This is the cross wall in the drive frame of a 1500 kg pallet truck. It ties two cheeks together and takes the foot of the lift cylinder.

x is from the middle plane, z from the floor. The cheeks' inner faces are at x ±189, 12 mm thick, with slots allowed from z 265 to 310. A shelf meets the front face at z 389 to 399; a top plate lies on the wall at z 695, with a cable chute 64 wide and 3 thick under its middle.

Two cylinder lugs stand on the rear face at x ±22.5 to ±37.5, z 245 to 399. The cylinder pushes down with 22.2 kN at most, 48 mm behind that face. Two lift links swing past at x ±166 to ±176, above z 430.

An electronics plate is screwed to the front with M6 at x ±149, z 469 and 678. Cables from the moving forks reach it from behind, around x -80, z 480 to 560. Quantity: 300 a year.

The wall is a 10 mm S355 plate, laser cut, tapped and welded. Low down it fills the full 378 mm between the cheeks, with a tenon into each. Above z 407 it narrows to x ±160, which leaves 6 mm to the swinging links.

A window 256 wide, from z 425 to 662, lets the fork cables and their clip reach the electronics plate. The metal left round it carries the four M6 threads. A notch 76 wide and 6 deep in the top edge clears the cable chute.

The cylinder's push creates a tipping couple of 22.2 kN × 48 mm = 1.07 kNm. The shelf's weld holds the wall at the top of the lugs, but their lower ends press the free bottom edge forward between the cheeks. The tenons and welds therefore sit close to that edge. It is the most heavily worked place of the plate, and should be measured under a proof load.

The part in FreeCAD (millimetres):

```python
"""Bulkhead, drawn flat: y is the height above the floor (the brief's z), and z runs from the rear face at 0 to the front face at 10."""

import FreeCAD as App
import Part
from FreeCAD import Vector

SIDES = (1, -1)  # right, left
TENON = 0.5
CHEEK_X = 189
CHEEK_T = 12
BAY = CHEEK_X + CHEEK_T
MAIN_Z = 372
MAIN_T = 15
FLOOR = MAIN_Z + MAIN_T
SHELF_T = 10
SHELF_SHIM = 2
SHELF_TOP = FLOOR + SHELF_SHIM + SHELF_T
BULKHEAD_T = 10
BULKHEAD_LOW = 245
BULKHEAD_X = 160
ROOF_Z = 695
CHUTE_X = 32
BULKHEAD_TENON = (265, 310)
BOARD_PLATE_SCREWS = [(s * 149, z) for z in (469, 678) for s in SIDES]


def outline(*corners):
    """Extrudes a closed outline through corners (u, v) or (u, v, radius)."""
    points = [Vector(c[0], c[1], 0) for c in corners]
    shape = Part.Face(Part.makePolygon(points + points[:1])).extrude(Vector(0, 0, BULKHEAD_T))
    for u, v, radius in (c for c in corners if len(c) > 2):
        middle = Vector(u, v, BULKHEAD_T / 2)
        edges = [e for e in shape.Edges if e.CenterOfMass.distanceToPoint(middle) < 0.001]
        shape = shape.makeFillet(radius, edges)
    return shape


def mirrored(*corners):
    """The corners of a right half, followed by those of the left half."""
    return (*corners, *((-c[0], *c[1:]) for c in reversed(corners)))


def window(u0, v0, u1, v1, radius):
    return outline((u0, v0, radius), (u1, v0, radius), (u1, v1, radius), (u0, v1, radius))


def holes(d, *points):
    return [Part.makeCylinder(d / 2, BULKHEAD_T, Vector(u, v, 0)) for u, v in points]


def tenon(u0, v0, u1, v1):
    """Makes a tenon that locates a plate for welding."""
    return Part.makeBox(u1 - u0, v1 - v0, BULKHEAD_T, Vector(u0, v0, 0))


wall = outline(*mirrored((CHEEK_X, BULKHEAD_LOW), (CHEEK_X, SHELF_TOP + 8), (BULKHEAD_X, SHELF_TOP + 8, 8), (BULKHEAD_X, ROOF_Z), (CHUTE_X + 6, ROOF_Z), (CHUTE_X + 6, ROOF_Z - 6, 3)))
wall = wall.fuse(tenon(TENON - BAY, BULKHEAD_TENON[0], BAY - TENON, BULKHEAD_TENON[1])).removeSplitter()
wall = wall.cut([window(-128, 425, 128, 662, 25), *holes(6, *BOARD_PLATE_SCREWS)])

result = wall
Part.show(result)
```
